The outer half of a toy robot's hollow left leg, which swings ±11° on its hip. Datum, mm: x back from the body's centre, y up from the hip axis, z outward from the joint with the inner half.

- Hip shaft, 5 across, at (−11, 0), ends at z 8. A 4 mm steel peg at (1, 0) ends at z 9. Both need support.
- A loose 5 mm shaft near (10.5, 0) ends at z 7. The leg moves ±4.1 past it, and it must not slide out.
- Ankle: the leg turns on a 3 mm pin at (−11, −85). A second pin, 21.5 behind, moves ±4.1 along the leg and should end the swing. A link hub on it reaches z 12.4.
- The inner half has 5.4 mm screw posts ending at z 0, at (−0.5, 9.3), (−8, −25) and (−8, −60).
- Below y −76 the shoe leaves x −22 to 21.6 and z 18.4.
- Two motor wires leave at the ankle.
- Load 12 N. 60,000 a year, glossy.

All pins run along z, so a half shell parted at z 0 comes out of a two-plate tool with its bearings in line. It is ABS for the gloss, 1.8 mm thick where it is plain, with about 1° of draft on the skin at the joint and more above it, enough for a polished tool.

Bosses inside take the last 5 mm of hip shaft and peg in 5.2 and 4.2 mm bores that are closed outside. A thin rib 12 mm tall stands 0.3 mm off the loose shaft's end and stays in its way through the whole swing.

At the ankle the front pin has a 3.12 mm bearing with a 3.2 mm land, relieved beyond. The rear pin passes a slot about 11.4 mm long, whose ends stop the swing. A notch on the joint lets the wires out between the pins.

Screws go in from outside through three tubes. Each tube stands 1 mm past the joint and fits over the other half's post, which lines the halves up. Raised plates, shin ribs and a spine are styling.

Gloss shows sink marks, so the walls are kept even. Hip bosses 8 and 7 mm across and a 1.4 mm rib would be 1.5 to 1.6 mm thick where they meet the 1.8 mm skin. At 7 and 6 mm across and 1 mm they are about 1.1 mm thick there, some 60% of the skin, and with all 12 N at its tip the hip shaft's boss still sees under 5 MPa.

Left solid, the wall would be 2.9 mm under the raised plates, about 3 under the shin ribs and up to 3.8 under the spine and the step above it. The plates are therefore cored 1.1 mm deep from behind, and the shin ribs, spine and step from the joint, which brings the wall behind their faces to about 1.8 mm. Round each plate a rim about 2 mm wide stays solid, up to 2.8 beside the thigh's screw tube, so that the wall isn't cut thin at the plate's foot; a faint mark may still show there.

The part in FreeCAD (millimetres):

```python
"""Outer leg left. Drawn as the right leg's half with z outward, then mirrored on the joint: the finished part lies at negative z, so outward is -z."""

import math
import FreeCAD as App
import Part
from FreeCAD import Vector


def tan(angle):
    return math.tan(math.radians(angle))


def polar(radius, angle, centre=(0, 0)):
    return centre[0] + radius * math.cos(math.radians(angle)), centre[1] + radius * math.sin(math.radians(angle))


def rect(x0, x1, y0, y1, radius=0):
    return [(x0, y0, radius), (x1, y0, radius), (x1, y1, radius), (x0, y1, radius)]


WALL = 1.8
DRAFT, SKIN_DRAFT, CORE_DRAFT, PIN_DRAFT = 1.0, 2.0, 0.7, 0.55
CLEAR_D, BOSS_D = 2.9, 5.4                               # for 2.6 mm tapping screws
WELL_D, WELL_BOSS_D, WELL_FLOOR, NEST = 5.6, 8.2, 1.8, 1.0
WELL_COVER = 0.3                                         # the screw tubes end in the wall, this far below the skin
SHAFT_D = 3
RUN = 0.2
LEAD_IN, PIVOT_PLAY = 0.3, 0.12                          # chamfer of shafts and bores; clearance in the legs' pivots
HIP_Y, LINK_Y = -11, 10.5                                # the leg pivots in front of the body's weight and its link behind, so that the weight seats both
LEG_X, LEG_L, STRIDE = 48, 85, 11
LEG = [(-96, -17.6, 17, 17), (-85, -18.3, 17.8, 17.3), (-73, -19, 19, 17.6), (-65, -21, 21.5, 20.5), (-50, -22.5, 23, 22), (-35, -22.5, 22, 21),
       (-20, -21, 20.5, 18), (-8, -19.5, 19.5, 15.5), (2, -18.6, 19, 13.5), (9, -16.5, 16.5, 12.5), (13.5, -12.5, 12, 11.8), (16, -8, 7, 11)]
SHIN_RIBS, SHIN_RIB_HALF = [(-8, -20.8), (-22, -22.4), (-31, -23.4), (-40, -23.8), (-49, -23.7), (-59, -23.0)], 12.5      # y, front
HIP_STEP, HIP_STEP_HALF = [(-17.6, 9, 1), (-19.8, 4.5, 1), (-17.4, 4.5), (-15.4, 9)], 9.5
SHIN_SPINE, SHIN_SPINE_HALF = [(-18.9, 5.5), (-21.6, -8, 40), (-24.6, -36, 40), (-24.4, -48), (-21.4, -48), (-21.4, -36), (-18.6, -8), (-17, 5.5)], 2.4
SHIN_PANEL, SHIN_PANEL_HALF = [(-25, -45.5, 1), (-24, -62, 8), (-20.4, -69.5), (-19, -69.5), (-20.6, -62), (-21.6, -45.5)], 8.5
SHIN_CORE = [(-23, -47.5, 0.5), (-22.2, -61.5, 4), (-19.8, -66.5), (-17, -66.5), (-17, -47.5)]      # keeps the wall even behind the panel
SPINE_CORE = [(-17, 6.5), (-19.8, -8, 40), (-22.8, -36, 40), (-22.6, -48), (-19, -48), (-19, -36), (-16, -8), (-14.5, 6.5)]      # the same behind the spine
HIP_CORE = [(-17.1, 5.9), (-16.3, 7.5), (-12.5, 7.5), (-12.5, 5.9)]              # and behind the step
LEG_PLATES = [[(-16.5, -39, 3), (16.5, -39, 3), (15, -65, 5), (-15, -65, 5)], [(-13, -20, 4), (13, -20, 4), (15.5, -34, 2), (-15.5, -34, 2)]]      # calf and thigh
LEG_CORES = [[(-14.6, -40.8, 1.2), (14.6, -40.8, 1.2), (13.3, -63.2, 3.2), (-13.3, -63.2, 3.2)], [(-8, -21.8), (11.5, -21.8, 2.2), (13.3, -32.2, 0.5), (-13.3, -32.2, 0.5), (-10.8, -25)]]      # behind the plates; the thigh's ends in its screw tube, so that no sliver of steel stands beside it
HIP_SHAFT_D = 5
LINK_SHAFT_HALF = 55
PEG_OFFSET = 12
PEG_D = 4
LEG_SCREWS = [(-0.5, 9.3), (-8, -25), (-8, -60)]
LINK_HUB_HALF = 12.4


def shifted(corners, by):
    """Corners (x, y, radius) of the line that runs parallel, to the left."""
    spots, out = [Vector(c[0], c[1], 0) for c in corners], []
    for i, corner in enumerate(corners):
        a = (spots[i] - spots[i - 1]).normalize()
        b = (spots[(i + 1) % len(spots)] - spots[i]).normalize()
        spot = spots[i] + Vector(-a.y - b.y, a.x + b.x, 0) * (by / (1 + a.dot(b)))
        radius = corner[2] if len(corner) > 2 else 0
        out.append((spot.x, spot.y, radius and max(radius - by * math.copysign(1, a.cross(b).z), 0.2)))
    return out


def sketch(shape, inset=0.0, z=0.0):
    """A wire at height z: a circle (x, y, diameter), or a list of corners (x, y, radius)."""
    if isinstance(shape, tuple):
        return Part.Wire([Part.Circle(Vector(shape[0], shape[1], z), Vector(0, 0, 1), shape[2] / 2 - inset).toShape()])
    area = sum(a[0] * b[1] - a[1] * b[0] for a, b in zip(shape, shape[1:] + shape[:1]))
    corners = shifted(shape if area > 0 else shape[::-1], inset)
    spots, turns, edges = [Vector(x, y, z) for x, y, _ in corners], [], []
    for i, spot in enumerate(spots):
        radius = corners[i][2]
        if not radius:
            turns.append((spot,))
            continue
        a, b = (spots[i - 1] - spot).normalize(), (spots[(i + 1) % len(spots)] - spot).normalize()
        half = a.getAngle(b) / 2
        back = radius / math.tan(half)
        middle = (a + b).normalize() * (radius * (1 / math.sin(half) - 1))
        turns.append((spot + a * back, spot + middle, spot + b * back))
    for turn, after in zip(turns, turns[1:] + turns[:1]):
        if len(turn) > 1:
            edges.append(Part.Arc(*turn).toShape())
        if (after[0] - turn[-1]).Length > 1e-6:
            edges.append(Part.LineSegment(turn[-1], after[0]).toShape())
    return Part.Wire(edges)


def centred(x, y, width, height, radius=0):
    return rect(x - width / 2, x + width / 2, y - height / 2, y + height / 2, radius)


def drafted(shape, z0, z1, draft=DRAFT, inset=0.0):
    """Two sections to loft: true size at z0, narrowing toward z1 (widening if the draft is negative)."""
    return [sketch(shape, inset, z0), sketch(shape, inset + abs(z1 - z0) * tan(draft), z1)]


def pad(shape, z0, z1, draft=DRAFT, inset=0.0, edge=0.0):
    """A drafted extrusion, its edge at z1 rounded."""
    solid = Part.makeLoft(drafted(shape, z0, z1, draft, inset), True, True)
    if edge:
        solid = solid.makeFillet(edge, [e for e in solid.Edges if all(abs(v.Z - z1) < 1e-5 for v in e.Vertexes)])
    return solid


def rib(shape, tip, root, draft=CORE_DRAFT):
    """A rib or post that has its true size at the tip and thickens toward its root."""
    return pad(shape, tip, root, -draft)


def hole(x, y, d, z0, z1):
    return Part.makeCylinder(d / 2, abs(z1 - z0), Vector(x, y, min(z0, z1)))


def boss(x, y, tip, root, d, bore):
    """A screw or pin boss, cored down to its root."""
    return rib((x, y, d), tip, root).cut(pad((x, y, bore), tip, root, PIN_DRAFT))


def lead_in(x, y, d, mouth, toward):
    """The chamfer at the mouth of a bore that runs toward that height."""
    return Part.makeCone(d / 2 + LEAD_IN, d / 2, LEAD_IN, Vector(x, y, mouth), Vector(0, 0, toward - mouth))


def chamfered_hole(x, y, d, mouth, end):
    return hole(x, y, d, mouth, end).fuse(lead_in(x, y, d, mouth, end))


def bearing(x, y, d, face, far, land=4):
    """A plain bore with a lead-in at face, relieved toward the far end of its boss."""
    end = face + math.copysign(land, far - face)
    return chamfered_hole(x, y, d, face, end).fuse(rib((x, y, d + 0.2), end, far))


def well(x, y, joint, root):
    """The tube in which a screw sits, with a nest for the other half's boss; the outside is at root, above."""
    return rib((x, y, WELL_BOSS_D), joint - NEST, root)


def well_bore(x, y, joint, root):
    seat = joint + WELL_FLOOR
    return [pad((x, y, WELL_D), seat, root + 1, -CORE_DRAFT), hole(x, y, CLEAR_D, joint - 0.5, seat + 0.5), hole(x, y, BOSS_D + RUN, joint - NEST - 1, joint)]


def curve(rows):
    """The sizes at any station, on curves that pass through the rows and never overshoot them."""
    stations = [r[0] for r in rows]
    rates = [[(v - u) / (b[0] - a[0]) for u, v in zip(a[1:], b[1:])] for a, b in zip(rows, rows[1:])]
    slopes = [rates[0], *([2 * p * q / (p + q) if p * q > 0 else 0 for p, q in zip(a, b)] for a, b in zip(rates, rates[1:])), rates[-1]]

    def sizes(s):
        s = min(max(s, stations[0]), stations[-1])
        k = min(sum(station <= s for station in stations), len(rows) - 1) - 1
        h = stations[k + 1] - stations[k]
        t = (s - stations[k]) / h
        return [(1 + 2 * t) * (1 - t) ** 2 * a + t * (1 - t) ** 2 * h * p + t * t * (3 - 2 * t) * b + t * t * (t - 1) * h * q for a, b, p, q in zip(rows[k][1:], rows[k + 1][1:], slopes[k], slopes[k + 1])]
    return sizes


def hull(rows, inset=0.0, count=18):
    """Sections to loft for half a shell above z = 0, from rows (station, from, to, height), moved in by inset."""
    sizes, first, last = curve(rows), rows[0][0] + inset, rows[-1][0] - inset
    ball = [(abs(inset) * math.sin(a), inset * math.cos(a)) for a in (math.radians(10 * k) for k in range(-8, 9))]
    near, far = (max, min) if inset > 0 else (min, max)
    fine = []
    for k in range(121):
        s = first + (last - first) * k / 120
        around = [(sizes(s + along_by), by) for along_by, by in ball]
        fine.append((s, near(r[0] + by for r, by in around), far(r[1] - by for r, by in around), far(r[2] - by for r, by in around)))
    run = [0]
    for a, b in zip(fine, fine[1:]):
        run.append(run[-1] + math.hypot(b[0] - a[0], max(abs(v - u) for u, v in zip(a[1:], b[1:]))))
    even, under, sections = curve([(r, *f) for r, f in zip(run, fine)]), 1 + inset / 4, []
    for k in range(count):
        s, low, high, height = even(run[-1] * k / (count - 1))
        tilt, top = tan(SKIN_DRAFT) * (1 - 2 * k / (count - 1)), (low + high) / 2

        def place(across, z):
            return Vector(across, s + z * tilt, z)

        edges = [Part.LineSegment(place(high, -under), place(low, -under)).toShape()]
        lean = min((height + under) * tan(SKIN_DRAFT), 0.4)
        for rim, way in ((low, 1), (high, -1)):
            shoulder = place(rim + way * lean, height)
            poles = [place(rim, -under), shoulder, shoulder, place(top, height)]
            bezier = Part.BezierCurve()
            bezier.setPoles(poles[::way])
            edges.append(bezier.toShape())
        sections.append(Part.Wire(edges))
    return sections


def lofted(sections):
    return Part.makeLoft(sections, True, False, False, 8)


def hollow(rooms, features):
    """The room inside a shell, less the ribs and bosses that stand in it."""
    return rooms[0].fuse(rooms[1:]).cut(features)


def relief(rows, height, outlines, foot=5):
    """Raised panels that follow a hull, from foot above the parting upward."""
    raised = lofted(hull(rows, -height))
    return [solid for shape in outlines for solid in raised.common(pad(shape, foot, 70, DRAFT, -0.6)).Solids]


def under_parting():
    return Part.makeBox(600, 700, 20, Vector(-300, -300, -20))


def swing_slot(y, d, more=0.0):
    """Where a pin of the link passes the leg's wall; its ends stop the stride."""
    x, reach = polar(LINK_Y - HIP_Y, STRIDE, (HIP_Y, 0))
    return centred(x, y, d + 1 + more, 2 * reach + d + 0.1 + more, (d + more) / 2 + 0.45)


def leg_half(rows, inside):
    """The foot motor's wires leave by a notch on the parting, between the ankle pins."""
    ankle = [rib((HIP_Y, -LEG_L, 6.4), 9, 30), rib(swing_slot(-LEG_L, SHAFT_D, 2.4), LINK_HUB_HALF + 0.2, 30)]
    # Against sink marks, all that stands out of the skin is cored from the joint's side
    cores = [pad(SHIN_CORE, -0.5, SHIN_PANEL_HALF - WALL), pad(HIP_CORE, -0.7, HIP_STEP_HALF - WALL, SKIN_DRAFT), pad(SPINE_CORE, -0.8, SHIN_SPINE_HALF - WALL, SKIN_DRAFT)]
    cores += [pad(rect(front + WALL, front + 7, y - 0.8, y + 0.8), -0.6, SHIN_RIB_HALF - WALL, SKIN_DRAFT) for y, front in SHIN_RIBS]
    cores += relief(rows, 1.1 - WALL, LEG_CORES)
    half = lofted(hull(rows))
    half = half.fuse([pad(rect(front, front + 5, y - 2.2, y + 2.2, 1.2), -0.4, SHIN_RIB_HALF, SKIN_DRAFT, edge=0.7) for y, front in SHIN_RIBS])
    half = half.fuse([pad(shape, -0.3, reach, SKIN_DRAFT) for shape, reach in ((HIP_STEP, HIP_STEP_HALF), (SHIN_SPINE, SHIN_SPINE_HALF), (SHIN_PANEL, SHIN_PANEL_HALF))])
    half = half.fuse(relief(rows, 1.1, LEG_PLATES))
    half = half.cut(under_parting())
    half = half.cut(hollow([lofted(hull(rows, WALL)), *cores], inside + ankle))
    return half.cut([bearing(HIP_Y, -LEG_L, SHAFT_D + PIVOT_PLAY, 9, 20, 3.2), pad(swing_slot(-LEG_L, SHAFT_D), 10, 20, PIN_DRAFT, -0.06), pad(rect(-3, 2, -100, -88, 2), -1, 2.5)])


def make_outer_leg_right():
    sockets = [boss(HIP_Y, 0, 3, 30, HIP_SHAFT_D + 2, HIP_SHAFT_D + RUN), boss(HIP_Y + PEG_OFFSET, 0, 4, 30, PEG_D + 2, PEG_D + RUN)]      # thin, against sink marks
    shaft_stop = rib(centred(LINK_Y, 0, 1, 12), LINK_SHAFT_HALF - LEG_X + 0.3, 30)
    leg = leg_half(LEG, sockets + [shaft_stop])
    within = lofted(hull(LEG, WELL_COVER))
    leg = leg.fuse([well(x, y, 0, 30).common(within) for x, y in LEG_SCREWS])
    leg = leg.cut([cut for x, y in LEG_SCREWS for cut in well_bore(x, y, 0, 30)])
    return leg.removeSplitter()


piece = make_outer_leg_right()

result = piece.mirror(Vector(0, 0, 0), Vector(0, 0, 1))
Part.show(result)
```
